- Travels along a beam and carries a picker's lift.
- Datum (0, 0): centre of the guide block behind it; first number sideways, second up, in mm.
- Guide block: M3 threads on a 20 mm square.
- Belt grip behind: screws at (-10, -26.75) and (10, -26.75).
- Lift rail in front: steel, 12 x 8, upright at -21. M3 screws at heights -176, -126, -76, -26, 49 and 124.
- Lift motor's bracket, behind: M4 screws at (-50, 116) and (-76, 116), 90 N at 28 mm from the back face.
- Sensor: M3 at (-47, 100). Cable clips: 2.9 mm tapping screws at (-15, -112), (-31, -112) and (12, 0). The lift motor's and the sensor's cables run up at -55.
- The picker's arm tips the rail with 2 N m at any height.
- Two a year, damp air.

All the neighbours lie flat on one face or the other, so a single laser-cut plate can join them. Most have to be screwed into it, and 4.76 mm of 5052-H32 gives an M3 thread nine turns. Only the guide block's and belt grip's screws pass through clear holes.

The worst place is the tail, with the arm at the bottom. There the plate is 22 mm wide less a 3 mm hole, and 2 N m on 72 mm³ is 28 MPa if it works alone. It doesn't: the steel rail screwed to it is about five times as stiff in bending and takes most of the load.

So the outline can follow the parts. It is a narrow tail under the rail, wider round the guide block, and 76 mm wide at the top for the motor's bracket. Two 4.5 mm holes at -42 take cable ties, which go round the edge at -48 and hold the cables beside it. Corners are rounded to 5 mm, and the plate is powder coated.

The model, in build123d:

```python
"""Traverse plate."""

from collections import namedtuple
from build123d import *

X = Vector(1, 0, 0)
Y = Vector(0, 1, 0)
Z = Vector(0, 0, 1)
Screws = namedtuple("Screws", "head d length points way grip washers rivet", defaults=[0, (False, False), 0])  # points lie under the heads; a lock nut sits at grip, a rivet nut at rivet
Guide = namedtuple("Guide", "size plane holes")  # the plane lies in the first hole, its x along the rail
GuideSize = namedtuple("GuideSize", "width height pitch end seat block_width block_length block_height hole_x hole_y hole_depth")


def grid(a, b):
    return [(i * a / 2, j * b / 2) for i in (-1, 1) for j in (-1, 1)]


def onto(plane, points, height, head, d, length, grip=0):
    """Screws whose heads bear at that height over the plane, and point into it."""
    return Screws(head, d, length, [plane.from_local_coords((u, v, height)) for u, v in points], -plane.z_dir, grip)


def under(plane, points, height, head, d, length, grip=0):
    """The same from the other side."""
    return onto(plane, points, height, head, d, length, grip)._replace(way=plane.z_dir)


def riveted(screws):
    """The same into rivet nuts, which are set in the tube's near wall."""
    return screws._replace(grip=0, rivet=screws.grip)


def rail_screws(guide, holes, length, grip=0):
    seat = guide.size.seat
    return onto(guide.plane, [(k * guide.size.pitch, 0) for k in holes], seat, "Cap", 3, length, grip and grip + seat)


def stop_screws(guide, length, grip=0):
    top = guide.size.height + STOP_ROOF
    return onto(guide.plane, [(0, 0), ((guide.holes - 1) * guide.size.pitch, 0)], top, "Button", 3, length, grip and grip + top)


def block_screws(guide, at, thickness, length):
    points = [(at + u, v) for u, v in grid(guide.size.hole_x, guide.size.hole_y)]
    return onto(guide.plane, points, guide.size.block_height + thickness, "Button", 3, length)


TUBE = 19.05
HALF = TUBE / 2
SHEET = 3.04
THICK = 4.76
CLEAR = {2: 2.4, 2.9: 3.4, 3: 3.4, 3.5: 3.5, 4: 4.5, 5: 5.5, 6: 6.6}
PILOT = 2.3  # for 2.9 tapping screws
MGN12 = GuideSize(12, 8, 25, 10, 3.5, 27, 45.4, 13, 20, 20, 3.5)
STOP_ROOF = 2
PULLEY_R = 9.2
BELT_THICK = 1.1
FRONT_X = -115
REAR_X = 40
MAST_Y = -20
BEAM_Z = 492
FEED_Z = 380
BEAM_X = FRONT_X - TUBE
FEED_X = REAR_X - TUBE
TRAVERSE_GUIDE = Guide(MGN12, Plane((BEAM_X - HALF, MAST_Y - 250, BEAM_Z), Y, -X), 19)
TRAVERSE_Y = 7
LIFT_RAIL_Y = 28
SCREW_Y = 70
LIFT_MOTOR_Z = 634
TRAVERSE_AT = TRAVERSE_Y - TRAVERSE_GUIDE.plane.origin.Y
TRAVERSE_PLATE = Plane((BEAM_X - HALF - MGN12.block_height, TRAVERSE_Y, BEAM_Z), -Y, -X)
TRAVERSE_BLOCK_SCREWS = block_screws(TRAVERSE_GUIDE, TRAVERSE_AT, THICK, 8)
TRAVERSE_BELT_Z = 467
GRAB_HOLES = [(-10, 8), (10, 8)]
TRAVERSE_GRAB = Plane((TRAVERSE_PLATE.origin.X, TRAVERSE_Y, TRAVERSE_BELT_Z - PULLEY_R - BELT_THICK / 2), Y, X)
TRAVERSE_GRAB_SCREWS = under(TRAVERSE_GRAB, GRAB_HOLES, -THICK, "Tapping", 2.9, 13)
LIFT_GUIDE = Guide(MGN12, Plane((TRAVERSE_PLATE.origin.X - THICK, LIFT_RAIL_Y, 316), Z, -X), 13)
LIFT_RAIL_SCREWS = rail_screws(LIFT_GUIDE, (2, 4, 6, 9), 8)
LIFT_STOP_SCREWS = stop_screws(LIFT_GUIDE, 16)
LIFT_BRACKET_SCREWS = onto(Plane.YZ, [(SCREW_Y + y, LIFT_MOTOR_Z - 26) for y in (-13, 13)], TRAVERSE_PLATE.origin.X + SHEET, "Button", 4, 8)
TIE_HOLES = [(-42, -52), (-42, 20)]  # in the traverse plate, for the lift's leads
SENSORS = [Plane((BEAM_X, 165, BEAM_Z + HALF), -X, Z), Plane((FEED_X, -540, FEED_Z + HALF), -X, Z), Plane((LIFT_GUIDE.plane.origin.X, 54, 592), -Y, -X)]
SENSOR_SCREWS = [*(riveted(onto(at, [(0, 0)], 6, "Button", 3, 16, 6)) for at in SENSORS[:2]), onto(SENSORS[2], [(0, 0)], 6, "Button", 3, 10)]
CLIP_TAB = 2
PLATE_CLIPS = [Plane((TRAVERSE_PLATE.origin.X, 30 + side * 8, 380), Y * side, X) for side in (-1, 1)]
LIFT_CLIP = Plane((LIFT_GUIDE.plane.origin.X, -5, BEAM_Z), -Y, -X)


def clip_screws(*clips):
    return [onto(clip, [(0, 0)], CLIP_TAB, "Tapping", 2.9, 6.5) for clip in clips]


CUT, FOOT = Mode.SUBTRACT, (Align.CENTER, Align.CENTER, Align.MIN)


def disc(d, z0, z1, mode=Mode.ADD, at=((0, 0),)):
    with Locations(*[(u, v, z0) for u, v in at]):
        Cylinder(d / 2, z1 - z0, align=FOOT, mode=mode)


def outline(points, radius=0):
    if sum(a[0] * b[1] - b[0] * a[1] for a, b in zip(points, [*points[1:], points[0]])) < 0:
        points = points[::-1]
    with BuildSketch() as sketch:
        Polygon(*points, align=None)
        if radius:
            fillet(sketch.vertices(), radius)
    return sketch.sketch


def pad(sketch, start, end, plane=Plane.XY, mode=Mode.ADD):
    extrude(plane.offset(start) * sketch, end - start, dir=plane.z_dir, mode=mode)


def moved(screws, by):
    turn = Location((0, 0, 0), tuple(by.orientation))
    return screws._replace(points=[(by * Pos(p)).position for p in screws.points], way=(turn * Pos(screws.way)).position)


def drill(frame, *sets, tapped=False):
    """Holes for these screws in a piece whose own coordinates are frame: clearance, or the thread that they go into."""
    for screws in sets:
        own = moved(screws, frame.location.inverse())
        d = CLEAR[own.d] if not tapped else PILOT if own.head == "Tapping" else own.d
        with Locations(*[Plane(p, z_dir=own.way).location for p in own.points]):
            Cylinder(d / 2, own.length + 1.5, align=FOOT, mode=CUT)


with BuildPart() as part:
    pad(outline([(-10, -187), (-10, -70), (17, -36), (17, 18), (-10, 50), (-10, 134), (-86, 134), (-86, 90), (-48, 30), (-48, -60), (-32, -140), (-32, -187)], 5), 0, THICK)
    drill(TRAVERSE_PLATE, TRAVERSE_BLOCK_SCREWS, TRAVERSE_GRAB_SCREWS)
    drill(TRAVERSE_PLATE, LIFT_RAIL_SCREWS, LIFT_STOP_SCREWS, LIFT_BRACKET_SCREWS, SENSOR_SCREWS[2], *clip_screws(*PLATE_CLIPS, LIFT_CLIP), tapped=True)
    disc(CLEAR[4], 0, THICK, CUT, TIE_HOLES)

result = part.part
```
